Four slim uprights guard the electronics on top of a walking machine from people and slings. Please design the upright itself. At the bottom it is welded to a turned stainless foot with a spigot of Ø24.7, 18 mm long. At the top a stainless cap with a spigot of Ø24.7, 12 mm long, is welded on. The faces it stands between are 443 mm apart. Count on someone pushing sideways at the top with 200 N. It is used indoors, gets touched a lot, and should need no upkeep. Four a year.

Both ends plug into the post, so it has to be a tube with a bore just over 24.7 mm. A standard 28 × 1.5 tube has a bore of 25, which leaves 0.3 mm on the spigots. I choose stainless 304: it welds to foot and cap and needs no paint where hands rub it.

The push bends it most at the foot: 200 N × 443 mm = 89 Nm. The section modulus is 785 mm³, so the stress is 113 MPa, a little over half of the annealed steel's yield of about 205 MPa.

The only work is two square saw cuts at 443 mm. There are no holes, because the foot brings the thread that holds the post down.

CAD program (build123d, mm):

```python
"""Thin post. z = 0 is the floor under the machine: the tube stands on its foot's face at z = 1407 and ends under its cap at z = 1850."""

from functools import cache
from build123d import *

DECK_TOP = 1399
PEG_D, PEG_WALL, PEG_TOP, PEG_FLANGE, PEG_CAP = 28, 1.5, 1853, 8, 3


def slab(shape, low, high, plane=Plane.XY, mode=Mode.ADD):
    extrude(plane.offset(low) * shape, high - low, dir=plane.z_dir, mode=mode)


def disc(diameter, centre=(0, 0)):
    with BuildSketch() as shape:
        with Locations(centre):
            Circle(diameter / 2)
    return shape.sketch


@cache
def make_thin_post():
    with BuildPart() as post:
        slab(disc(PEG_D) - disc(PEG_D - 2 * PEG_WALL), DECK_TOP + PEG_FLANGE, PEG_TOP - PEG_CAP)
    return post.part


result = make_thin_post()
```
